The two plastic halves of a washing drone's body meet at a level seam, and water jets must not get through it along either side; 2,000 seals a year. Measured from the body's centre, the 2 mm side walls have their outer face at Y 57 at the seam and lean inward by 2° above it and 1.5° below. At each end the wall runs out into a round arm fairing centred on the seam, 29° off square: the front one starts from X 88 and narrows from radius 28 at 40 mm out to 17 at 97 mm, the rear one from X -116 and from radius 21 at 45 mm to 17 at 77 mm. There the seal must meet the rubber ring round each arm, whose inner face is 94 mm out along the front arm and 74 mm along the rear, both drooping 9° from 15 and 12 mm above the seam. The ring is 29.3 mm across, and the fairing's 2 mm end wall closes round it.

A flat gasket between the shell edges would need a flange, and the 2 mm walls have none. I put a band behind the seam instead, following the inside of the wall and fairings from one arm ring to the other.

The band is EPDM, 1.5 mm thick and 8 mm high, half above the seam and half below. It is drawn 0.3 mm into the wall's space. It is bonded to the lower shell and must press on the upper one when that closes. On the plain lower wall it can't: the bond sets the whole band 0.3 mm further in, and its free half only touches the upper wall. So I've asked the lower shell's designer to add, before any seal is fitted, a rebate 0.3 mm deep and 4 mm high along the inside of its edge, fairings included, which leaves 1.7 mm of wall. The band's lower half fills it, and the upper wall then pushes the free half inward by 0.3 mm.

A band that ends 0.3 mm into the arm rings doesn't close the corners. It stops 2 mm short of the fairing's end wall, and there water from the seam can get round the outside of the ring. So the cut at each end is only 28.7 mm in diameter, and leaves a tongue that runs on beside the ring to the end wall. At the seam it presses 0.3 mm into the ring, the upper fairing and its end wall. The gap beside the ring is as little as 0.35 mm and the tongue there 0.95 mm thick, but the ring's wall is 1.8 mm of rubber too, so together they give way by 0.6 mm in 2.75.

The lower lip mirrors the upper one while the ring droops, so a cut that starts 0.3 mm past the ring's inner face sends the bottom edge 1.55 mm into the ring. This one starts 1 mm short of that face, which leaves 0.25 mm. The lower tongue's press on the ring still fades to about 0.1 mm at its bottom edge.

The two walls lean almost alike, differing by about 0.03 mm over 4 mm of height, so both lips share one shape. The seal can then be turned over for the other side, and one compression mould serves both. The mould parts at the seam line. The flash there must be trimmed flush on the outer face and the ends, or the shells' edges pinch it as they close.

CAD program (CadQuery, mm):

```python
"""Side seal. Both lips are alike, so that it is turned over for the other side."""

from math import cos, radians, sin, tan
import cadquery as cq


def sind(angle):
    return sin(radians(angle))


def cosd(angle):
    return cos(radians(angle))


def tand(angle):
    return tan(radians(angle))


ROTOR_X = 291
ROTOR_Y = {"front": 366, "rear": 315}
POD_Z = {"front": 221, "rear": 227}
SWEEP, DROOP = 29, 9
WALL = 2
SEAM, HALF_WIDTH = 272, 57
SIDE_LEAN = 2
FAIRING = {"front": (40, 28, 97), "rear": (45, 21, 77)}  # start, radius there, mouth
FAIRING_R = 17
STUB_SEAL = (29.3, 25.7, 6.5)  # outside, bore, length
SEAL_T, SEAL_H, SEAL_SQUEEZE = 1.5, 4, 0.3
ENDS = ("front", "rear")
SPAN = {end: ROTOR_Y[end] / cosd(SWEEP) for end in ENDS}
YOKE_X = {end: side * (ROTOR_X - SPAN[end] * sind(SWEEP)) for end, side in zip(ENDS, (1, -1))}
YOKE_Z = {end: POD_Z[end] + SPAN[end] * tand(DROOP) - SEAM for end in ENDS}  # above the seam
HEADING = {"front": 90 - SWEEP, "rear": 90 + SWEEP}  # an arm's direction in plan


def on_arm(part, end):
    """Turns a part that lies along X to an arm's direction, from its yoke."""
    return part.rotate((0, 0, 0), (0, 0, 1), HEADING[end]).translate((YOKE_X[end], 0, 0))


def fairing(end, inset):
    start, radius, mouth = FAIRING[end]
    profile = (
        cq.Sketch()
        .polygon([
            (start, 0),
            (mouth - inset, 0),
            (mouth - inset, FAIRING_R - inset),
            (start, radius - inset),
            (start, 0),
        ])
        .vertices(">XY")
        .fillet(max(2.6 - inset, 0.5))
    )
    return on_arm(cq.Workplane("XZ").placeSketch(profile).revolve(360, (0, 0, 0), (1, 0, 0)), end)


def hull(inset):
    """The shell's side by the seam with its two arm fairings, so far inside the skin; z = 0 at the seam."""
    reach, height = HALF_WIDTH - inset / cosd(SIDE_LEAN), 30
    body = (
        cq.Workplane("YZ")
        .polyline([
            (0, -height),
            (reach + height * tand(SIDE_LEAN), -height),
            (reach - height * tand(SIDE_LEAN), height),
            (0, height),
        ])
        .close()
        .extrude(200, both=True)
    )
    for end in ENDS:
        body = body.union(fairing(end, inset))
    return body


def stub_bore(end):
    """Room for a stub's seal, along the drooping arm."""
    middle = (FAIRING[end][2] - WALL / 2) / cosd(DROOP) - STUB_SEAL[2] / 2
    bore = (
        cq.Workplane("XZ")
        .moveTo(middle - 1, 0)
        .rect(11, STUB_SEAL[0] / 2 - SEAL_SQUEEZE, centered=False)
        .revolve(360, (0, 0, 0), (1, 0, 0))
        .rotate((0, 0, 0), (0, 1, 0), DROOP)
        .translate((0, 0, YOKE_Z[end]))
    )
    return on_arm(bore, end)


def seal_lip():
    """What lies on one shell of the band inside the seam, from one stub's seal to the next; z = 0 at the seam."""
    far = 110
    tips = {end: (YOKE_X[end] + far * cosd(HEADING[end]), far * sind(HEADING[end])) for end in ENDS}
    between_arms = (
        cq.Workplane("XY")
        .polyline([(YOKE_X["rear"], 0), (YOKE_X["front"], 0), tips["front"], tips["rear"]])
        .close()
        .extrude(SEAL_H)
    )
    band = (
        hull(WALL - SEAL_SQUEEZE)
        .cut(hull(WALL - SEAL_SQUEEZE + SEAL_T))
        .intersect(between_arms)
    )
    for end in ENDS:
        band = band.cut(stub_bore(end))  # leaves a tongue beside the ring; starts short of it, as the ring droops and the lower lip doesn't
    return band


result = seal_lip().mirror("XY", union=True)
```
